- Carries one grooved track roller under a carriage, and lets the fitter press that roller against its rod. Datum: the roof of the roller's pocket.
- The roller has a 12 mm bore and is 15.9 mm high. Its inner ring is 18 mm across, and the seal round it lies 0.5 mm deeper. A 2 mm washer lies between it and the roof.
- In the roof is a 10 mm bore, 8 mm deep, and beyond it an M6 thread down to 21 mm.
- The roller must move at least 0.6 mm either way across the rail, and then stay put.
- The carriage's underside is 27 mm below the roof; nothing may stand out of it. Tools reach in from below only, with the rail in place.
- Load: 0.9 kN sideways at the roller's middle, and 0.5 kN along its axis, which acts at the rod, 21.75 mm to the side; reversing lengthwise motion, vibration.
- 400 a year.

Turning the stud has to shift the roller, and locking it must not turn it again. So the stud has no thread. A separate M6 cap screw passes up through it and clamps stud, roller and washer to the roof. At 10 N m it pulls 10/(0.2 x 0.006) = 8.3 kN, more than the roller's tipping of 0.9 kN x 10 mm + 0.5 kN x 22 mm = 20 N m can lift.

The shank fits the 10 mm bore and stands 0.75 mm off the journal's centre. A throw above 1.0 mm would push the shank outside the 12 mm journal, and the roller could no longer pass over it.

The journal stops 0.3 mm short of the roof, so the head clamps the roller's ring and not the journal's end. The 17 mm hexagon has a 12 mm counterbore, wide enough for the off-centre 10 mm screw head. The hollow shank is the weakest section, with 1.8 mm of wall. Even if it took the 20 N m alone, 20 000/81 = 247 N/mm² is easy for 42CrMo4. It is turned from hexagon bar on two centres and blackened.

CAD program (build123d, mm):

```python
"""Eccentric stud. Head and journal stand on the z axis, the shank toward +x.

z = 0 is the head's upper face, which bears on the roller; the pocket's roof lies at z = 17.9."""

import math
from build123d import *

DRILL_POINT = 140
LEAD_IN = 0.5  # chamfer of bores, holes and shaft ends
FIT = 0.02  # play of a locating fit, on the diameter
ROLLER_B = 15.9
ROLLER_BORE = 12
WASHER_T = 2
HEAD_AF, HEAD_H, HEAD_FACE = 17, 6, 16.4  # stud heads
STACK = ROLLER_B + WASHER_T  # from a stud's head to the pocket's roof
THROW, SHANK_D, SHANK_L, STUD_GAP = 0.75, 10, 7, 0.3  # eccentric stud
LOCK_HOLE = 6.4
LOCK_BORE = 12
LOCK_SUNK = 3
BASE = (Align.CENTER, Align.CENTER, Align.MIN)


def facing(point, normal):
    """A place whose z points out of a face."""
    return Plane(point, z_dir=normal).location


def drill_tip(d):
    return d / 2 / math.tan(math.radians(DRILL_POINT / 2))


class SteppedHole(BasePartObject):
    """A hole of (diameter, depth) steps below each place, with a chamfered mouth and the drill's point."""

    def __init__(self, *steps, lead_in=LEAD_IN, point=True):
        radius, top = steps[0][0] / 2, lead_in
        outline = [(0, 0)] + [(radius + lead_in, 0)] * bool(lead_in)
        for d, deep in steps:
            outline += [(d / 2, -top), (d / 2, -deep)]
            top = deep
        outline.append((0, -top - drill_tip(steps[-1][0]) * point))
        section = Face(Wire.make_polygon([(r, 0, z) for r, z in outline]))
        super().__init__(Solid.revolve(section, 360, Axis.Z), mode=Mode.SUBTRACT)


def stud_head():
    """A hexagon under z = 0, chamfered on its lower face."""
    corner = HEAD_AF / math.sqrt(3)
    drop = (corner - HEAD_FACE / 2) * math.tan(math.radians(30))
    with BuildPart() as head:
        with BuildSketch():
            RegularPolygon(corner, 6)
        extrude(amount=-HEAD_H)
        with BuildSketch(Plane.XZ):
            Polygon((0, -HEAD_H), (HEAD_FACE / 2, -HEAD_H), (corner + 0.01, drop - HEAD_H), (corner + 0.01, 0), (0, 0), align=None)
        revolve(axis=Axis.Z, mode=Mode.INTERSECT)
    return head.part


with BuildPart() as stud:
    add(stud_head())
    Cylinder((ROLLER_BORE - FIT) / 2, STACK - STUD_GAP, align=BASE)
    with Locations((THROW, 0, 0)):
        Cylinder((SHANK_D - FIT) / 2, STACK + SHANK_L, align=BASE)
    chamfer(stud.edges().sort_by(Axis.Z)[-1], LEAD_IN)
    with Locations((THROW, 0, 0)):
        Hole(LOCK_HOLE / 2)
    with Locations(facing((0, 0, -HEAD_H), (0, 0, -1))):
        SteppedHole((LOCK_BORE, LOCK_SUNK), lead_in=0, point=False)

result = stud.part
```
